A stepper motor's rotor, built of alternate north and south iron cores, needs a shaft that delivers 16 N m and holds a 0.15 mm air gap against a magnetic side pull of up to 700 N. From the mounting face, the 19 h7 output end stands out 40 mm with a 6 x 30 mm DIN 6885 key and takes 220 N at 20 mm; inwards come a 20 mm bore bearing from 3 to 17 mm, a rotor pack of 25.1 mm bore from 22 to 124 mm whose 4 mm wide tabs reach in to 11 mm from the axis, a pressed ring of 25 H6 bore up to 130 mm, and a 17 mm bore bearing from 131.6 to 143.6 mm; 6,000 are needed a year.

Iron cores of opposite polarity sit side by side on this part, so magnetic steel would short them. Austenitic 303 doesn't, and it turns well from bar.

The rotor seat is 25.04 mm. With 700 N at the middle of a 127.6 mm span, F L³ / 48 E I gives 0.008 mm, small against the gap. At the output keyway the remaining 15.5 mm core sees 22 MPa from 16 N m.

A 28 mm collar separates the front bearing from the rotor and stops both. Diameters then fall towards the rear, so pack, ring and bearing all go on from that end. The tab keyway is 3.98 mm wide, tight on the 4 mm tabs, so every core keeps its angle.

Journals, seat and output end are ground between 60° centres, on one axis. Reliefs 1.6 mm wide let the wheel run out at the shoulders.

The part in CadQuery (millimetres):

```python
"""Shaft."""

from math import radians, tan
import cadquery as cq

FRONT_L = 24
STACK_L = 102
REAR_AT = FRONT_L + STACK_L
LEAD_IN = 0.4
SEAT_BOTTOM = 21
SHEET_T, END_SHEETS = 0.5, 4
POLE_AT, POLE_L = FRONT_L + END_SHEETS * SHEET_T, STACK_L - 2 * END_SHEETS * SHEET_T
SPACER_T = 4
ROTOR_AT = POLE_AT - SPACER_T
RING_T = 6
FRONT_BEARING, REAR_BEARING = (20, 47, 14, 28.6), (17, 40, 12, 24.4)
FRONT_BEARING_AT = FRONT_L - SEAT_BOTTOM
WAVE_FITTED = 2.9
SHIM_T = 0.5
WAVE_AT = REAR_AT + SEAT_BOTTOM - WAVE_FITTED
REAR_BEARING_AT = WAVE_AT - SHIM_T - REAR_BEARING[2]
SHAFT_D, SHAFT_OUT = 18.99, 40
JOURNAL_GRIP, COLLAR_D, ROTOR_SEAT_D, SHOULDER_D = 0.01, 28, 25.04, 21.5
COLLAR_AT, SEAT_END = FRONT_BEARING_AT + FRONT_BEARING[2], POLE_AT + POLE_L + RING_T
SHAFT_END = REAR_BEARING_AT + REAR_BEARING[2]
RELIEF_W, RELIEF_DEPTH, CENTRE_D = 1.6, 0.25, 4
KEY_W, KEY_L, KEY_AT, KEYWAY_W, KEYWAY_DEPTH = 6, 30, 2 - SHAFT_OUT, 5.97, 3.5
TAB_WAY_W, TAB_WAY_FLOOR = 3.98, 10.9  # P9: the sheets' tabs go in tight, so the teeth of all six cores keep their places

FRONT_JOURNAL_D, REAR_JOURNAL_D = FRONT_BEARING[0] + JOURNAL_GRIP, REAR_BEARING[0] + JOURNAL_GRIP
CENTRE_DEPTH = CENTRE_D / 2 / tan(radians(30))
KEYWAY_FLOOR = SHAFT_D / 2 - KEYWAY_DEPTH
KEYWAY = (KEYWAY_FLOOR, KEYWAY_W, KEY_AT + KEY_W / 2, KEY_AT + KEY_L - KEY_W / 2)
TAB_WAY = (TAB_WAY_FLOOR, TAB_WAY_W, POLE_AT, SEAT_END)

# Half section (radius, z), from the front centre hole to the rear one
PROFILE = [
    (0, -SHAFT_OUT + CENTRE_DEPTH),
    (CENTRE_D / 2, -SHAFT_OUT),
    # output end
    (SHAFT_D / 2 - LEAD_IN, -SHAFT_OUT),
    (SHAFT_D / 2, -SHAFT_OUT + LEAD_IN),
    (SHAFT_D / 2, -RELIEF_W),
    (SHAFT_D / 2 - RELIEF_DEPTH, -RELIEF_W),
    (SHAFT_D / 2 - RELIEF_DEPTH, 0),
    # front journal
    (FRONT_JOURNAL_D / 2 - LEAD_IN, 0),
    (FRONT_JOURNAL_D / 2, LEAD_IN),
    (FRONT_JOURNAL_D / 2, COLLAR_AT - RELIEF_W),
    (FRONT_JOURNAL_D / 2 - RELIEF_DEPTH, COLLAR_AT - RELIEF_W),
    (FRONT_JOURNAL_D / 2 - RELIEF_DEPTH, COLLAR_AT),
    # collar
    (COLLAR_D / 2, COLLAR_AT),
    (COLLAR_D / 2, ROTOR_AT),
    # rotor seat
    (ROTOR_SEAT_D / 2 - RELIEF_DEPTH, ROTOR_AT),
    (ROTOR_SEAT_D / 2 - RELIEF_DEPTH, ROTOR_AT + RELIEF_W),
    (ROTOR_SEAT_D / 2, ROTOR_AT + RELIEF_W),
    (ROTOR_SEAT_D / 2, SEAT_END - LEAD_IN),
    (ROTOR_SEAT_D / 2 - LEAD_IN, SEAT_END),
    # shoulder
    (SHOULDER_D / 2, SEAT_END),
    (SHOULDER_D / 2, REAR_BEARING_AT),
    # rear journal
    (REAR_JOURNAL_D / 2 - RELIEF_DEPTH, REAR_BEARING_AT),
    (REAR_JOURNAL_D / 2 - RELIEF_DEPTH, REAR_BEARING_AT + RELIEF_W),
    (REAR_JOURNAL_D / 2, REAR_BEARING_AT + RELIEF_W),
    (REAR_JOURNAL_D / 2, SHAFT_END - LEAD_IN),
    (REAR_JOURNAL_D / 2 - LEAD_IN, SHAFT_END),
    (CENTRE_D / 2, SHAFT_END),
    (0, SHAFT_END - CENTRE_DEPTH),
]

shaft = cq.Workplane("XZ").polyline(PROFILE).close().revolve(360, (0, 0), (0, 1))

for floor, width, start, end in (KEYWAY, TAB_WAY):
    way = (
        cq.Workplane("ZX", origin=(0, floor, (start + end) / 2))
        .slot2D(end - start + width, width)
        .extrude(KEY_W)
    )
    shaft = shaft.cut(way)

result = shaft
```
